- Upright pivot of a robotic mower's caster. It swivels freely, and drops 12 mm when the mower is lifted, which a magnetic switch must notice.
- Datum: top face of the wheel bracket, on the pivot axis, up positive. An M6 screw comes up through the bracket.
- Two plain bushes for a 10 mm pivot: the lower one's flange starts at +3, the upper one's ends at +44. Their 10.2 mm bores bear from +3.4 to +10.4 and from +36.6 to +43.6, and are relieved beyond.
- The switch's underside is at +66. A 6 x 6 mm magnet must come close beneath it when the mower stands.
- Load: up to 100 N in any direction at the roller's axle, 22 mm behind the axis and 55 mm below the datum.
- Wet soil and grass, no lubrication.
- 100,000 needed each year.

Wet, unlubricated bushes call for stainless steel. Grade 304 is also only weakly magnetic, even after cold heading, so it doesn't short-circuit the magnet in its end as carbon steel would.

The stem is 9.9 mm in diameter and 64.5 mm long, which leaves 1.5 mm under the switch. A 16 mm collar, 3 mm thick, carries the lower bush's flange. A groove at +56 takes a retaining clip, which lands on the upper bush after 12 mm of drop.

The load acts 62 mm below the middle of the lower bush's bearing length and 22 mm behind it, a lever of up to 66 mm, so bending is 6.6 N·m. At the section weakened by the M6 hole that gives 6,600 / 82 = 80 MPa, well below yield.

At 100,000 a year, heading forms collar and magnet pocket from wire with little waste, where turning would cut a 16 mm bar down to 9.9. The groove is rolled, the thread tapped 12 mm deep, and the surface passivated.

The part in CadQuery (millimetres):

```python
"""Caster stem."""

import math
import cadquery as cq

CASTER_DROP = 12
FORK_Z = 95
FORK_T = 3
STEM_D = 10
STEM_TOP = 162.5
TOWER_FOOT = 103
TOWER_TOP = 140
BUSH_FLANGE = 2
LIFT_MAGNET = (6, 6)


def spun(profile):
    """A revolve of the corners (r, z) about the Z axis."""
    return cq.Workplane("XZ").polyline(profile).close().revolve(360, (0, 0), (0, 1))


STEM_R, COLLAR_T, CLIP_Z, TAP_DEPTH = STEM_D / 2 - 0.05, TOWER_FOOT - BUSH_FLANGE - FORK_Z - FORK_T, TOWER_TOP + BUSH_FLANGE + CASTER_DROP, 12
STEM_LENGTH = STEM_TOP - FORK_Z - FORK_T


def tapped(d, mouth, end):
    """A blind tapped hole on the axis, with the drill's room beyond the thread."""
    way, core = math.copysign(1, end - mouth), 0.42 * d
    return spun([(0, mouth - way), (d / 2, mouth - way), (d / 2, end), (core, end), (core, end + way * 2.5), (0, end + way * (2.5 + 0.6 * core))])


groove, pocket_r, pocket_z = CLIP_Z - FORK_Z - FORK_T, LIFT_MAGNET[0] / 2 + 0.05, STEM_LENGTH - LIFT_MAGNET[1]
stem = spun([(0, 0), (8, 0), (8, COLLAR_T), (STEM_R, COLLAR_T), (STEM_R, groove), (4, groove), (4, groove + 1.1), (STEM_R, groove + 1.1),
             (STEM_R, STEM_LENGTH - 0.5), (STEM_R - 0.5, STEM_LENGTH), (pocket_r, STEM_LENGTH), (pocket_r, pocket_z), (0, pocket_z)])
stem = stem.cut(tapped(6, 0, TAP_DEPTH))

result = stem
```
